This wall closes the front of a spray drone's body and carries its switches and front radar. Heights are from the ground, x forward and y left from the body's centre, in mm.

- It covers heights 590 to 802, and overlaps side walls whose outer faces lie at y ±230 and which end at x 302.
- Floors behind it end at x 371.8. M4 screws enter them at y ±85, and the sides at x 290, all at heights 598 and 712.
- Two 70 arms pass at ±30° and height 655, in rubber rings for 76 holes.
- Radar: M4 at y ±38, heights 742 and 782; its lead at 762. Another lead at height 655.
- Bracket: M4 at y ±22, height 598
- Stop button: 16 thread at y −80, height 762
- Switches at y 68 and 94: M3 at heights 736 and 784, a 12 boot at 771, a 16 cap at 750
- Washed with a hose; 60 a year

A skin with small loads and many cut-outs suits 1.2 mm 5052-H32: cut flat by laser, then given four bends. It needs no tool of its own at 60 a year.

The bends make a flat front about 232 mm wide, two slanted facets and two laps. Each facet stands square to its arm, so the arm's hole is a plain 76 mm circle and a standard rubber ring seals it. A facet is about 133 mm wide; the hole leaves 48 mm of it towards the front, but only 9 mm towards the lap.

The laps run back to x 276 and cover the side walls by 26 mm. One row of screws at x 290 then holds lap, wall and floor together. The holes for button, boots and caps are 0.2 to 0.5 mm larger than what passes them.

The part in FreeCAD (millimetres):

```python
"""Nose shell."""

import math
import FreeCAD as App
import Part
from FreeCAD import Vector

ARM_Z = 655
ARM_ANGLES = (30, 90, 150, 210, 270, 330)
CLEAR = {3: 3.4, 4: 4.5, 5: 5.5, 6: 6.6}  # clearance holes
ROOT_H = 45
BODY_X, BODY_Y, FACET = 373, 230, 381  # the facets stand square to the leg arms
BODY_FROM, BODY_TO, SKIN = 590, 802, 1.2
LAP_X = 276
DECK_T = 2.5
DECK_SCREW = 12
LOWER_Z, UPPER_Z = ARM_Z - ROOT_H, ARM_Z + ROOT_H + DECK_T  # top faces of the decks
PANEL_SCREWS, NOSE_SCREWS = (-290, -170, -25, 25, 170, 290), (-85, 85)
ARM_HOLE_D = 76
RADAR_SCREWS = (76, 40)
RADAR_Z = 762
LEAD_HOLE_D = 10
OUTRIGGER_SCREW = 22
MASTER_Z = 760
MASTER_SCREW = 24
MASTER_YS = (94, 68)
TOGGLE, CHARGE_PORT = (11, 12), (-10, 16)  # on a master switch: height and diameter
KILL_AT = (-80, 762)
KILL_D = 16
SIDES = (1, -1)
QUADRANTS = ((1, 1), (-1, 1), (-1, -1), (1, -1))


def cos(degrees):
    return math.cos(math.radians(degrees))


def sin(degrees):
    return math.sin(math.radians(degrees))


def polar(r, degrees, z=0):
    return Vector(r * cos(degrees), r * sin(degrees), z)


DECK_SCREW_ZS = (LOWER_Z - DECK_SCREW, UPPER_Z - DECK_T + DECK_SCREW)


def corners(dx, dy, at=(0, 0)):
    return [(at[0] + sx * dx / 2, at[1] + sy * dy / 2) for sx, sy in QUADRANTS]


OUTRIGGER_SCREWS = [(s * OUTRIGGER_SCREW, DECK_SCREW_ZS[0]) for s in SIDES]


def mirrored(*points):
    """A closed outline from its right half."""
    return [*points, *((-x, y) for x, y in reversed(points))]


def cutter(d, at, outward):
    """A hole through the skin, from a point on its outer face."""
    return Part.makeCylinder(d / 2, 2 * SKIN, at - outward * (1.5 * SKIN), outward)


def octagon(x, y, facet):
    """The body's plan, from its half length, half width and the distance of its facets."""
    a = ARM_ANGLES[0]
    near, far = (facet - x * cos(a)) / sin(a), (facet - y * sin(a)) / cos(a)
    return mirrored((far, -y), (x, -near), (x, near), (far, y))


def upright_edges(shape, points):
    """The body's upright edges at these points of its plan."""
    middles = [Vector(x, y, (BODY_FROM + BODY_TO) / 2) for x, y in points]
    return [e for e in shape.Edges if any(e.CenterOfMass.distanceToPoint(m) < 0.01 for m in middles)]


def master_holes(at):
    """The holes of a master switch that stands at this place along a panel."""
    return [(at, MASTER_Z + up, d) for up, d in (*((s * MASTER_SCREW, CLEAR[3]) for s in SIDES), *((up, d + 0.5) for up, d in (TOGGLE, CHARGE_PORT)))]


def end_shell(holes):
    """An end of the body: two laps, two facets that the arms pass, and the end face with further holes: (y, height, diameter)."""
    outer = octagon(BODY_X, BODY_Y + SKIN, FACET)[:4]
    inner = octagon(BODY_X - SKIN, BODY_Y, FACET - SKIN)[:4]
    outline = [
        (LAP_X, outer[0][1]), *outer, (LAP_X, outer[3][1]),
        (LAP_X, inner[3][1]), *reversed(inner), (LAP_X, inner[0][1]),
    ]
    points = [Vector(x, y, BODY_FROM) for x, y in outline]
    section = Part.Face(Part.makePolygon(points + points[:1]))
    shell = section.extrude(Vector(0, 0, BODY_TO - BODY_FROM))
    # bent at an inside radius of the skin's thickness
    shell = shell.makeFillet(2 * SKIN, upright_edges(shell, outer))
    shell = shell.makeFillet(SKIN, upright_edges(shell, inner))

    cutters = [cutter(ARM_HOLE_D, polar(FACET, a, ARM_Z), polar(1, a)) for a in (ARM_ANGLES[0], ARM_ANGLES[-1])]
    cutters += [cutter(CLEAR[4], Vector(PANEL_SCREWS[-1], s * (BODY_Y + SKIN), z), Vector(0, s, 0)) for s in SIDES for z in DECK_SCREW_ZS]
    for y, z, d in [*holes, *((y, z, CLEAR[4]) for y in NOSE_SCREWS for z in DECK_SCREW_ZS)]:
        cutters.append(cutter(d, Vector(BODY_X, y, z), Vector(1, 0, 0)))
    return shell.cut(cutters)


screws = [(y, z, CLEAR[4]) for y, z in corners(*RADAR_SCREWS, (0, RADAR_Z)) + OUTRIGGER_SCREWS]
leads = [(0, z, LEAD_HOLE_D) for z in (RADAR_Z, ARM_Z)]

result = end_shell([(*KILL_AT, KILL_D + 0.2), *leads, *screws, *(hole for y in MASTER_YS for hole in master_holes(y))])
Part.show(result)
```
